On a truck's steered wheel two cables, 7 and 5 mm thick, must get from the motor beside the tyre up through the steering bearing, guided by one part that turns with the wheel; 200 are needed a year. From the steering axis and the floor, the tyre's top is at z 200 and the gear's underside at z 215, with a bore of 66 mm and M4 threads at x ±42, y 0; the wheel carrier has a notch 28 wide and 18 deep below the gear, which ends at y -58. The narrowest bore above is 54 mm, the cables leave sideways toward -x between z 271 and 287, a fixed plate lies at z 293, and a plug of 17 × 10 mm must pass beside the thinner cable.

Only 15 mm lie between tyre and gear. The trough takes 13 of them and leaves 2 over the tyre. With walls and floor of 1.5 mm it is 23 × 11.5 inside, enough for the 17 × 10 plug beside a 5 mm cable. The gear serves as its lid, except for about 8 mm beside the tube, where the gear's bore leaves it open. Outside it is 26 wide, 1 mm clear of the notch on each side, and it ends flush with the carrier at y -58.

The upright tube is 50 mm outside and 42 inside, so it turns in the 54 mm bore with 2 mm all round. It stops at z 287, under the fixed plate. A slot 10 wide, open at the top, lets the cables out sideways. They must be tied there, so that steering doesn't pull at the motor's end, but with the slot alone a tie would slip off upward. So the tube's wall has a 4 mm hole on each side of the slot, at z 279 and with its middle about 8.5 mm from the slot's edge, clear of the edge's rounding. A tie through both, under the cables inside and over them outside, holds them. Its head goes inside the tube, so that the cables outside don't rub on it. Two ears, 3 mm thick, are screwed to the gear.

A trough, a tube and ears would be several pieces in sheet. Sintered PA12 makes them one, with no mould. Square edges would chafe the cables, which flex at the slot whenever the wheel steers. So the slot has a round foot and edges rounded to 1.5 mm, and the inner edges of the trough's mouth, where the walls are thin, are rounded to 0.5 mm. Over the trough the tube's wall ends in a round bead 5 mm thick. It runs right round the tube, 51 mm outside and 41 inside, within the gear's 66 mm bore.

The part in FreeCAD (millimetres):

```python
"""Cable mast. Turns with the gear. It takes the traction cables over the tyre in a trough, and up through the bearing to a slot, where they are tied.
Outside its bore the gear covers the trough, which passes a drive's plug beside the thinner cable."""

import math
import FreeCAD as App
import Part
from FreeCAD import Vector

CARRIER = (38, 58)
CARRIER_NOTCH = (28, 18)
GEAR_Z = 215
MAST_D, MAST_BORE, MAST_Z, MAST_WALL, MAST_SCREWS, MAST_SLOT_Y, MAST_SLOT_W, COIL_SLOT_W = 50, 42, 202, 1.5, [(-42, 0), (42, 0)], 10, 10, 7
TRAY_FLOOR = 271
TRAY_TOP = 287
MAST_BEAD, MAST_BEAD_Z = 5, 218
SLOT_EDGE_R, MOUTH_EDGE_R = 1.5, 0.5
TIE_HOLE_D, TIE_ANGLES = 4, (128, 192)  # one on each side of the slot
EAR_T = 3

wide, high = CARRIER_NOTCH[0] - 2, GEAR_Z - MAST_Z
tube = Part.makeCylinder(MAST_D / 2, TRAY_TOP - MAST_Z, Vector(0, 0, MAST_Z))
trough = Part.makeBox(wide, CARRIER[1], high, Vector(-wide / 2, -CARRIER[1], MAST_Z))

x, r, z = MAST_SCREWS[1][0], wide / 2, GEAR_Z - EAR_T
outline = Part.Wire([
    Part.LineSegment(Vector(-x, -r, z), Vector(x, -r, z)).toShape(),
    Part.Arc(Vector(x, -r, z), Vector(x + r, 0, z), Vector(x, r, z)).toShape(),
    Part.LineSegment(Vector(x, r, z), Vector(-x, r, z)).toShape(),
    Part.Arc(Vector(-x, r, z), Vector(-x - r, 0, z), Vector(-x, -r, z)).toShape(),
])
ears = Part.Face(outline).extrude(Vector(0, 0, EAR_T))
for sx, sy in MAST_SCREWS:
    ears = ears.cut(Part.makeCylinder(2.25, EAR_T + 2, Vector(sx, sy, z - 1)))
mast = tube.fuse(trough).removeSplitter().fuse(ears).removeSplitter()

inside = MAST_Z + MAST_WALL
mast = mast.cut(Part.makeCylinder(MAST_BORE / 2, TRAY_TOP, Vector(0, 0, inside)))
mast = mast.cut(Part.makeBox(wide - 2 * MAST_WALL, CARRIER[1], high - MAST_WALL + 2, Vector(-wide / 2 + MAST_WALL, -CARRIER[1], inside)))  # 2 up into the tube's wall, where the bead closes it
mast = mast.removeSplitter()

# a round end for the tube's wall over the trough
bead = Part.makeTorus((MAST_D + MAST_BORE) / 4, MAST_BEAD / 2, Vector(0, 0, MAST_BEAD_Z))
mast = mast.fuse(bead).removeSplitter()

# the cables' slot, round at its foot and open at the top
y = MAST_SLOT_Y + (COIL_SLOT_W - MAST_SLOT_W) / 2
r = MAST_SLOT_W / 2
foot, top = TRAY_FLOOR - 1, TRAY_FLOOR - 1 + MAST_D
outline = Part.Wire([
    Part.Arc(Vector(0, y - r, foot + r), Vector(0, y, foot), Vector(0, y + r, foot + r)).toShape(),
    Part.LineSegment(Vector(0, y + r, foot + r), Vector(0, y + r, top)).toShape(),
    Part.LineSegment(Vector(0, y + r, top), Vector(0, y - r, top)).toShape(),
    Part.LineSegment(Vector(0, y - r, top), Vector(0, y - r, foot + r)).toShape(),
])
mast = mast.cut(Part.Face(outline).extrude(Vector(-MAST_D, 0, 0))).removeSplitter()

# no square edges where the cables flex in the slot, or leave the trough's mouth
mast = mast.makeFillet(SLOT_EDGE_R, [e for e in mast.Edges if e.BoundBox.ZMin > TRAY_FLOOR - 2 and e.BoundBox.ZLength > 1])
mast = mast.makeFillet(MOUTH_EDGE_R, [
    e for e in mast.Edges
    if e.CenterOfMass.y < -CARRIER[1] + 0.01 and abs(e.CenterOfMass.x) < wide / 2 - 1 and e.CenterOfMass.z > MAST_Z + 1
])

for a in TIE_ANGLES:
    direction = Vector(math.cos(math.radians(a)), math.sin(math.radians(a)), 0)
    mast = mast.cut(Part.makeCylinder(TIE_HOLE_D / 2, MAST_D, Vector(0, 0, (TRAY_FLOOR + TRAY_TOP) / 2), direction))

result = mast
Part.show(result)
```
